A hand exerciser bends finger joints with air chambers on their backs. This one serves the middle joint of the index and little fingers, and the thumb's end joint.

- Datum, the joint's axis: the air line runs 15 mm above it. The folded length begins and ends 10.9 mm from the axis, along each bone.
- At rest the joint is bent 45 deg. It must move from straight to 85 deg.
- Suction must not pull these joints far past straight.
- Air: +50 and -40 kPa, relieved at 60 kPa.
- Torque at rest: at least 0.045 N m.
- The cloth is 8 mm below the air line.
- LDPE spigots, 8.2 mm in diameter and 2 mm long, enter both ends and are joined for good.
- A steel ring of 9 mm bore and 1 mm wire sits on each neck.
- A 0.25 mm thread in the sixth groove from each end ties the chamber down to the cloth.
- The maker's mould fins must be at least 0.35 mm thick.
- 1,200 a year.

Suction that keeps pulling past straight would hurt the joint, so the folds themselves are the stop. Over a straight joint the chamber is 21.7 mm long. Eighteen crests, each 1.25 mm wide on the outside of the bend, make 22.5 mm. They meet about 2 degrees before straight and flex for the rest.

The inside crests are only 1.12 mm wide. The part is moulded at its 45 degree rest bend, where the folds crowd together on the inside, and this width leaves the mould fin 0.35 mm. At 1.25 mm the fin would be 0.23 mm.

The 18 folds at 1.8 mm give 32.4 mm at rest. Crests of 16 mm reach the cloth, and roots of 12 mm give about 144 mm² inside. At 50 kPa that is 7.2 N. At the resting bend the chamber lengthens by about 12 mm a radian, so the torque is 7.2 × 12 = 86 N mm, against the 45 asked.

It is blow moulded in LDPE with a least wall of 0.22 mm, and its 8.2 mm necks fuse to the spigots.

The model, in build123d:

```python
"""Tip bellows, at its resting bend. The origin is the first fold, on the air line; the joint's axis runs along X, 10.9 mm ahead (+Y) and 15 mm below (-Z)."""

from collections import namedtuple
from math import asin, atan2, cos, degrees, pi, radians, sin
from build123d import *

CREST_D, NECK_D = 16, 9
WALL, NECK_BORE, NECK_L = 0.22, 8.2, 2          # the least wall; it is blown to a mean of 0.25


class Bellows(namedtuple("Bellows", "folds pitch bend root crest back groove tie")):
    """root: the diameter in the grooves; crest, back: a crest's width on the inside and on the outside of the bend; groove: its width outside;
    tie: the groove, counted from each end, that is tied down."""
    span = property(lambda self: self.folds * self.pitch)
    radius = property(lambda self: self.span / radians(self.bend))


BELLOWS = {"Knuckle bellows": Bellows(12, 2.5, 27, 10, 1.5, 1.5, 0.8, 4),
           "Finger bellows": Bellows(21, 1.8, 25, 12, 1.3, 1.55, 0.35, 7),
           "Tip bellows": Bellows(18, 1.8, 45, 12, 1.12, 1.25, 0.35, 6),
           "End bellows": Bellows(10, 2.3, 50, 10.5, 1, 1, 0.35, 3)}


def heading(angle):
    return Vector(cos(radians(angle)), sin(radians(angle)))


def curve(*points):
    return Edge.make_line(*points) if len(points) == 2 else Edge.make_spline([Vector(p) for p in points])


def along(bellows, distance):
    """The place on a bellows' centre line, measured from its first fold."""
    run = min(max(distance, 0), bellows.span)
    return Pos(0, 0, -bellows.radius) * Rot(-bellows.bend * run / bellows.span, 0, 0) * Pos(0, distance - run, bellows.radius)


def wall_line(bellows, side, face):
    """Points along the top (1) or the bottom (-1) of a bellows' outer (1) or inner (-1) face, from neck to neck. Three lie on the
    arc of each crest and groove. The grooves are alike all round, and the straight flanks between the arcs fan with the bend."""
    def centre(distance, radius):
        spot = (along(bellows, distance) * Pos(0, 0, side * radius)).position
        return Vector(spot.Y, side * spot.Z)

    neck, inset = (NECK_D / 2, 0) if face > 0 else (NECK_BORE / 2, WALL)
    width = bellows.back if side > 0 else bellows.crest
    crest = ((CREST_D - width) / 2, width / 2 - inset)
    groove = ((bellows.root + bellows.groove) / 2, -bellows.groove / 2 - inset)
    throat = (neck - groove[1], groove[1])
    arcs = [(centre(i * bellows.pitch / 2, middle), radius) for i, (middle, radius) in enumerate([throat, *[crest, groove] * (bellows.folds - 1), crest, throat])]
    flanks = [atan2((b - a).Y, (b - a).X) - asin((near - far) / (b - a).length) for (a, near), (b, far) in zip(arcs, arcs[1:])]
    ways = [0, *map(degrees, flanks), -side * bellows.bend]
    points = [middle + heading(way + 90) * radius for (middle, radius), into, out in zip(arcs, ways, ways[1:]) for way in (into, (into + out) / 2, out)]
    return [Vector(0, p.X, side * p.Y) for p in (centre(-NECK_L, neck), *points, centre(bellows.span + NECK_L, neck))]


def bellows_skin(name, face):
    """One face of a bellows, and its two rims. It is lofted from the top line round to the bottom line, and mirrored."""
    top, bottom = (wall_line(BELLOWS[name], side, face) for side in (1, -1))
    ribs = [[(a + b + (a - b) * cos(pi * i / 8) + Vector((a - b).length * sin(pi * i / 8), 0, 0)) / 2 for a, b in zip(top, bottom)] for i in range(9)]
    edges = lambda rib: [curve(*rib[:2]), *(edge for k in range(1, len(rib) - 1, 3) for edge in (Edge.make_three_point_arc(*rib[k:k + 3]), curve(*rib[k + 2:k + 4])))]
    half = [Shell.make_loft([Wire([edge]) for edge in row]).face() for row in zip(*map(edges, ribs))]
    rims = [half[end].edges().sort_by_distance(ribs[4][end])[0] for end in (0, -1)]
    return half + [patch.mirror(Plane.YZ) for patch in half], [Wire([rim, rim.mirror(Plane.YZ)]) for rim in rims]


name = "Tip bellows"

(outside, outer_rims), (inside, inner_rims) = bellows_skin(name, 1), bellows_skin(name, -1)
solid = Solid(Shell(outside + inside + [Face(outer, [inner]) for outer, inner in zip(outer_rims, inner_rims)])).fix()
with BuildPart() as part:
    add(solid, clean=False)

result = part.part
```
